Sixteen coil ends in a stepper motor have to reach one eight-pin header. The eight coils are joined in series two by two, and each two have two of the header's pins. This part joins them, at up to 3.8 A, inside the rear cap. All positions are from the shaft axis.

- Coil pins: 0.8 mm round, 22.8 mm out along each of eight directions 45° apart (first level), 5.08 mm to either side.
- Header: eight 0.64 mm square pins at 2.54 mm, in a row 24.2 mm above the axis.
- Four support posts with 1.3 mm tips at 24.9 mm radius, 22.5° above and below level, left and right.
- The cap's bearing hub is 33.8 mm across. Its inner wall is an octagon, 51.6 mm over flats. Bosses of 3 mm radius stand at 25.46 mm, level and on the diagonals, and run into the wall with 1.6 mm fillets.
- A resin needle passes close to the wall, straight below the axis.

It is soldered, then potted, and runs near 100 °C. 20,000 a year.

The room left is a ring between hub and wall, so this is a ring-shaped circuit board in 1.6 mm FR4, drilled, plated, etched and routed.

The outline is an octagon 51 mm over flats with a 34.2 mm bore, which clears the wall by 0.3 mm and the hub by 0.2 mm. Six notches of 3.15 mm radius pass the cap's bosses. A seventh, of 2.3 mm radius at the bottom, lets the needle through. The narrowest part of the ring is still 5.2 mm wide, which leaves room for wide copper.

Holes are 1.05 mm for the coil pins, since sixteen must enter at once. The header's square pins measure 0.91 mm over their corners and get 1 mm holes. The four post holes are 1.6 mm: the posts locate the board roughly and the pins do the rest. Corners are rounded to 1 mm to pass the fillets beside the bosses: they clear them by 0.1 mm, where square corners would foul them by 0.2 mm.

Outline and holes alone would join nothing, so the program also lays the copper on both faces: twelve tracks, each from one pin to another. They are 1 mm wide in 70 µm copper, which warm by about 10 °C at 3.8 A. Tracks and 1.6 mm pads stay 0.5 mm clear of every edge, since the cap is metal. Where the ring is narrowest, three tracks lie side by side with 0.5 mm between them, and no two cross on one face. The closest pads, of the header and the top coil, are 0.29 mm apart, which is enough for 48 V under resin. The pin holes are plated through, so a joint soldered on one face serves both.

All coils are wound alike, but the two in series must have opposite poles, so they are joined start to start or end to end. Seen from the header's face, with the header at the top, its pins from the left serve the coils as 1 and 4, 2 and 5, 3 and 7, 6 and 8, to suit the cable.

CAD program (build123d, mm):

```python
"""Termination board."""

import functools
import math
from build123d import *

SCREW_SQUARE = 36
SCREW_CIRCLE = SCREW_SQUARE / math.sqrt(2)
PEGS = [(side * SCREW_CIRCLE, 0) for side in (1, -1)]
POLES = 8
POLE_ANGLE = 360 / POLES
POST_CIRCLE = 24.9
POST_ANGLES = [side + k * POLE_ANGLE / 2 for side in (0, 180) for k in (-1, 1)]
COIL_START, COIL_END = [(22.8, side * 5.08) for side in (1, -1)]
BOARD_T, BOARD_W, BOARD_BORE, BOARD_NOTCH_R, BOARD_R = 1.6, 51, 34.2, 3.15, 1
NEEDLE_NOTCH_R = 2.3
POST_HOLE, TERMINAL_HOLE, PIN_HOLE = 1.6, 1.05, 1
WAYS = 8
WAY_PITCH = 2.54
PIN_ROW = 24.2
PIN_XS = [(k - (WAYS - 1) / 2) * WAY_PITCH for k in range(WAYS)]

# Copper on both faces; the pin holes are plated through to their sizes
COPPER_T, TRACK_W, PAD_D = 0.07, 1, 1.6
INNER_LANE, MIDDLE_LANE, OUTER_LANE = 18.2, 19.7, 21.2  # where tracks run round the bore, from the axis


def slope(degrees):
    return math.tan(math.radians(degrees))


def turned(point, degrees):
    c, s = math.cos(math.radians(degrees)), math.sin(math.radians(degrees))
    return (point[0] * c - point[1] * s, point[0] * s + point[1] * c)


def octagon_corners(flats):
    return [turned((flats / 2, flats / 2 * slope(POLE_ANGLE / 2)), k * POLE_ANGLE) for k in range(POLES)]


def octagon(flats, radius=0):
    with BuildSketch() as outline:
        Polygon(*octagon_corners(flats), align=None)
        if radius:
            fillet(outline.vertices(), radius)
    return outline.sketch


def screw_places():
    return [turned((SCREW_CIRCLE, 0), 45 + 90 * k) for k in range(4)]


def board_outline():
    with BuildSketch() as outline:
        add(octagon(BOARD_W))
        with Locations(*screw_places(), *PEGS):
            Circle(BOARD_NOTCH_R, mode=Mode.SUBTRACT)
        with Locations((0, -BOARD_W / 2)):
            Circle(NEEDLE_NOTCH_R, mode=Mode.SUBTRACT)
        fillet(outline.vertices(), BOARD_R)
        Circle(BOARD_BORE / 2, mode=Mode.SUBTRACT)
    return outline.sketch


def lane(radius, start, end):
    """Points round the bore from one angle to another."""
    steps = math.ceil(abs(end - start) / 5)
    return [turned((radius, 0), start + (end - start) * k / steps) for k in range(steps + 1)]


def tracks():
    """The tracks on the header's face, then those on the coils' face, each as its points from pin to pin."""
    starts, ends = [[turned(pin, k * POLE_ANGLE) for k in range(POLES)] for pin in (COIL_START, COIL_END)]
    row = [(x, PIN_ROW) for x in PIN_XS]
    upper = [[row[2], starts[2]],
             [row[3], *lane(MIDDLE_LANE, 98, 237.6), starts[5]],
             [row[4], *lane(INNER_LANE, 92, 257.4), ends[6]],
             [row[5], *lane(MIDDLE_LANE, 84, -57.6), ends[7]],
             [ends[3], *lane(OUTER_LANE, 122.4, 212.4), ends[5]],
             [starts[1], *lane(OUTER_LANE, 57.6, -32.4), starts[7]]]
    lower = [[row[0], *lane(OUTER_LANE, 122, 147.6), starts[3]],
             [row[1], *lane(MIDDLE_LANE, 118, 167.4), ends[4]],
             [row[6], *lane(MIDDLE_LANE, 62, 12.6), starts[0]],
             [row[7], *lane(OUTER_LANE, 58, 32.4), ends[1]],
             [ends[2], *lane(INNER_LANE, 77.4, -12.6), ends[0]],
             [starts[4], *lane(OUTER_LANE, 192.6, 282.6), starts[6]]]
    return upper, lower


def track_corners(path):
    """The outline of a track along these points, anticlockwise."""
    points = [Vector(point) for point in path]
    left = [Vector(0, 0, 1).cross(b - a).normalized() for a, b in zip(points, points[1:])]
    leans = [(a + b) / (1 + a.dot(b)) * (TRACK_W / 2) for a, b in zip(left[:1] + left, left + left[-1:])]
    corners = [point - lean for point, lean in zip(points, leans)] + [point + lean for point, lean in zip(points, leans)][::-1]
    return [(corner.X, corner.Y) for corner in corners]


def copper(paths):
    """One face's tracks and pads."""
    with BuildSketch() as face:
        for path in paths:
            Polygon(*track_corners(path), align=None)
        with PolarLocations(0, POLES), Locations(COIL_START, COIL_END):
            Circle(PAD_D / 2)
            Circle(TERMINAL_HOLE / 2, mode=Mode.SUBTRACT)
        with Locations(*[(x, PIN_ROW) for x in PIN_XS]):
            Circle(PAD_D / 2)
            Circle(PIN_HOLE / 2, mode=Mode.SUBTRACT)
    return face.sketch


@functools.cache
def make_board():
    with BuildPart() as board:
        with BuildSketch():
            add(board_outline())
            with Locations(*[turned((POST_CIRCLE, 0), angle) for angle in POST_ANGLES]):
                Circle(POST_HOLE / 2, mode=Mode.SUBTRACT)
            with PolarLocations(0, POLES), Locations(COIL_START, COIL_END):
                Circle(TERMINAL_HOLE / 2, mode=Mode.SUBTRACT)
            with Locations(*[(x, PIN_ROW) for x in PIN_XS]):
                Circle(PIN_HOLE / 2, mode=Mode.SUBTRACT)
        extrude(amount=BOARD_T)
        for at, paths in zip((BOARD_T, -COPPER_T), tracks()):
            with BuildSketch(Plane.XY.offset(at)):
                add(copper(paths))
            extrude(amount=COPPER_T)
    return board.part


result = make_board()
```
